A bag gripper's jaw hangs from a swinging shaft and is worked by an air cylinder above. Two equal levers, 15 mm apart, straddle the cylinder's rod eye and join shaft, cylinder and jaw. Design the lever.

- Datum: the 26 mm shaft's axis; x toward the bag, z up.
- A 10 mm pin for the rod eye lies at x -27.8, z 90.8, and must run true through both levers.
- Two flat strips that carry the jaw's comb are welded on. Their backs are at x -0.8 (z -82 to -58) and x -8.8 (z -172 to -148).
- The cylinder pushes with 1.2 kN, shared by the pair, nearly two million times a year.
- The pair swings through a slot 36 mm wide.
- Feed dust; bags rub off paint.
- 240 a year.

Pin, shaft and strips all lie in one plane, so a single flat plate can do the work of a crank and an arm. It saves a joint at the shaft, where the moment is greatest.

The crank is 95 mm long. It tapers from 36 mm at the shaft to 26 mm at the pin, as the bending does. Where it leaves the boss it is 34 mm deep: 590 N x 76 mm over 1220 mm³ gives 37 MPa, modest for a part that cycles millions of times. At 6.35 mm thick, the pair and its gap take 27.7 mm of the 36 mm slot.

Below the shaft, the front edge steps to meet both strips flat, so they are located before welding. The arm is about 31 mm deep at the upper strip. The shaft hole is 26.2 mm, inside a 38 mm boss.

Stainless 304 goes unpainted. The plate is laser-cut, with the pin's hole at 9 mm and not at the finished 10 mm that the program draws, which would leave nothing to ream. The hole is bored to 9.8 mm and reamed to 10 mm through both plates after the jaw is welded, so weld warp can't put them out of line.

CAD program (CadQuery, mm):

```python
"""One of the two equal levers, drawn flat: the origin is on the shaft's axis, x points toward the bag, y is the brief's z, and the thickness runs along z."""

import math
import cadquery as cq

T5 = 4.76
T6 = 6.35


def polar(r, angle):
    return r * math.cos(math.radians(angle)), r * math.sin(math.radians(angle))


JAW_SHAFT_D = 26
CRANK = 95
NEAR_CRANK = 17
PIN_D = 10
COMB_FACE = 4
TOP_BAR_Z = -70
LOW_BAR_Z = -160
LOW_BAR_T = 8
JAW_STRIP = (276, 24)


def lever_pin_at(crank):
    return polar(CRANK, 90 + crank)


t = T6
crank = NEAR_CRANK

upper, lower, half = COMB_FACE - T5, COMB_FACE - LOW_BAR_T - T5, JAW_STRIP[1] / 2

blade = (
    cq.Workplane("XY")
    .polyline([
        (18, -5),
        (upper, TOP_BAR_Z + half + 6),
        (upper, TOP_BAR_Z - half),
        (lower, LOW_BAR_Z + half),
        (lower, LOW_BAR_Z - half),
        (-34, LOW_BAR_Z - half),
        (-36, TOP_BAR_Z - 20),
        (-18, 5),
    ])
    .close()
    .extrude(t)
    .edges("|Z")
    .edges(cq.selectors.NearestToPointSelector((-34, LOW_BAR_Z - half, t / 2)))
    .fillet(12)
)

hub = cq.Workplane("XY").circle(19).extrude(t)

arm = (
    cq.Workplane("XY")
    .transformed(rotate=(0, 0, 90 + crank))
    .polyline([(0, -18), (CRANK, -13), (CRANK, 13), (0, 18)])
    .close()
    .extrude(t)
)

pin_boss = cq.Workplane("XY").pushPoints([lever_pin_at(crank)]).circle(13).extrude(t)

result = (
    blade.union(hub)
    .union(arm)
    .union(pin_boss)
    .faces(">Z")
    .workplane(origin=(0, 0, 0))
    .hole(JAW_SHAFT_D + 0.2)
    .pushPoints([lever_pin_at(crank)])
    .hole(PIN_D)
)
```
